This sliding mast carries the panning head of a shuttlecock launcher, about 190 N, and resists 6.5 N m of pan torque over 770 mm of free length. Measured down from its top end, it fills a 35.3 mm socket 74 mm deep, where an M8 lock screw enters at 66 mm on the side away from the rack. It slides in a 35.3 mm sleeve. It houses a rack 10 mm wide and 8 mm thick, with tooth tips 12 mm from the axis and a 6 mm hole 12 mm above its lower end; a pinion 6 mm wide reaches in from the side. On that side two fixed keys, 8 mm wide and 15 mm tall, reach to 13 mm from the axis and stop it turning. Travel must end when the upper key's centre is 142 mm, and the lower key's 993 mm, below the top. A guide plug closes the foot with two M4 screws. Dry halls, 800 a year.

Torque decides the section. A plain slotted tube would twist by about 3°, so I put the rack's groove beside a closed cell. The cell alone gives about 35,000 mm⁴, and 6,500 × 770 / (26,000 × 35,000) is 0.3°. Groove and cell run the full length, so it is an extrusion in 6061-T6, 35 mm outside with a 5 mm wall, sawn to 1,047 mm and anodised.

The T-groove is 10.4 mm wide inside for the rack and 8.2 mm at its mouth, which traps the rack and guides the keys. A 2.9 mm web parts it from the cell. The lock screw passes an 8.2 mm hole in the far wall and bears on this web.

Two 6 mm cross holes take stop pins. Half a key plus half a pin is 10.5 mm, which puts them 131.5 and 1,003.5 mm below the top. The lower pin holds the rack too. The M4 threads for the plug sit in the solid metal on either side of the groove.

The model, in build123d:

```python
"""Inner mast, upright, 315 above its lowest position and 385 below its highest: z counts up from the floor, so the foot lies at 675 and the top end at 1722. The rack's side is +x."""

from build123d import *

THIN = 1.5
PITCH = {3: 0.5, 4: 0.7, 5: 0.8, 6: 1, 8: 1.25, 10: 1.5}  # ISO metric coarse
SNUG = {4: 4.2, 6: 6.2, 8: 8.2}  # drilled pivots, and holes that a screw passes closely
PLAY = 0.1
INNER_D, INNER_WALL, INNER_WEB, INNER_FOOT = 35, 5, 1, 675  # a closed extrusion; its hollow ends at the web behind the rack
LIFT_DOWN, LIFT_UP = 315, 385
PLUG_L = 12
PLUG_SCREW = (6.5, 10.8)
MAST_PIN_D = 6
BOX_Z = 1105
BOX_H = 169
BLOCK_T = 15
LIFT_M = 2
RACK_W = 10
RACK_PITCH_X = 10
RACK_BACK = 4
RACK_PLAY = 0.2
SLOT_W = 8.2
KEY_Z = (BOX_Z + THIN + BLOCK_T / 2, BOX_Z + BOX_H - THIN - BLOCK_T / 2)
MAST_PINS = (KEY_Z[0] - LIFT_UP - (BLOCK_T + MAST_PIN_D) / 2, KEY_Z[1] + LIFT_DOWN + (BLOCK_T + MAST_PIN_D) / 2)  # they meet the keys; the lower one holds the rack too
HEAD_Z = 1664
MAST_TOP = 58
LOCK_H = -8
UP = (0, 0, 1)
DOWN = (0, 0, -1)
RIGHT = (1, 0, 0)
LEFT = (-1, 0, 0)
BACK = (0, 1, 0)
UNDER = (Align.CENTER, Align.CENTER, Align.MAX)
SIDES = (1, -1)


def at(x, y, z, way=UP, across=None):
    """A place whose z points along way."""
    return Location(Plane((x, y, z), x_dir=across or (BACK if way[0] else RIGHT), z_dir=way))


HEAD = Pos(0, 0, HEAD_Z)
PLUG_SCREWS = [at(PLUG_SCREW[0], s * PLUG_SCREW[1], -PLUG_L, DOWN) for s in SIDES]  # from the inner mast's foot


def outline(*corners):
    """A face through the corners, each rounded by its third number."""
    with BuildSketch(mode=Mode.PRIVATE) as sketch:
        Polygon(*[c[:2] for c in corners], align=None)
        for corner in corners:
            if len(corner) > 2:
                fillet(sketch.vertices().sort_by_distance((*corner[:2], 0))[0], corner[2])
    return sketch.sketch


def drill(places, d, depth):
    with Locations(*places):
        Cylinder(d / 2, depth, align=UNDER, mode=Mode.SUBTRACT)


def tap(places, m, depth):
    """Blind threads, drilled three pitches deeper."""
    drill(places, m, depth)
    drill(places, m - PITCH[m], depth + 3 * PITCH[m])


def mast_section():
    """A closed cell takes the pan drive's torque; beside it a T groove holds the rack and guides the keys."""
    half, back, front = RACK_W / 2 + RACK_PLAY, RACK_BACK - PLAY, RACK_PITCH_X + LIFT_M + RACK_PLAY
    with BuildSketch(mode=Mode.PRIVATE) as hollow:
        Circle(INNER_D / 2 - INNER_WALL)
        split(bisect_by=Plane.YZ.offset(INNER_WEB), keep=Keep.BOTTOM)
        fillet(hollow.vertices().group_by(Axis.X)[-1], 1)
    with BuildSketch(mode=Mode.PRIVATE) as section:
        Circle(INNER_D / 2)
        add(hollow.sketch, mode=Mode.SUBTRACT)
        add(outline((back, -half), (front, -half), (front, -SLOT_W / 2), (INNER_D, -SLOT_W / 2), (INNER_D, SLOT_W / 2), (front, SLOT_W / 2), (front, half), (back, half)), mode=Mode.SUBTRACT)
    return section.sketch


with BuildPart() as mast:
    extrude(Pos(0, 0, INNER_FOOT) * mast_section(), amount=HEAD_Z + MAST_TOP - INNER_FOOT)
    drill([at(INNER_D / 2, 0, z, RIGHT) for z in MAST_PINS], MAST_PIN_D, INNER_D)
    tap([Pos(0, 0, INNER_FOOT + PLUG_L) * p for p in PLUG_SCREWS], 4, 10)
    drill([HEAD * at(-INNER_D / 2, 0, LOCK_H, LEFT)], SNUG[8], INNER_D / 2)  # the head's lock screw passes here and clamps the web

result = mast.part
```
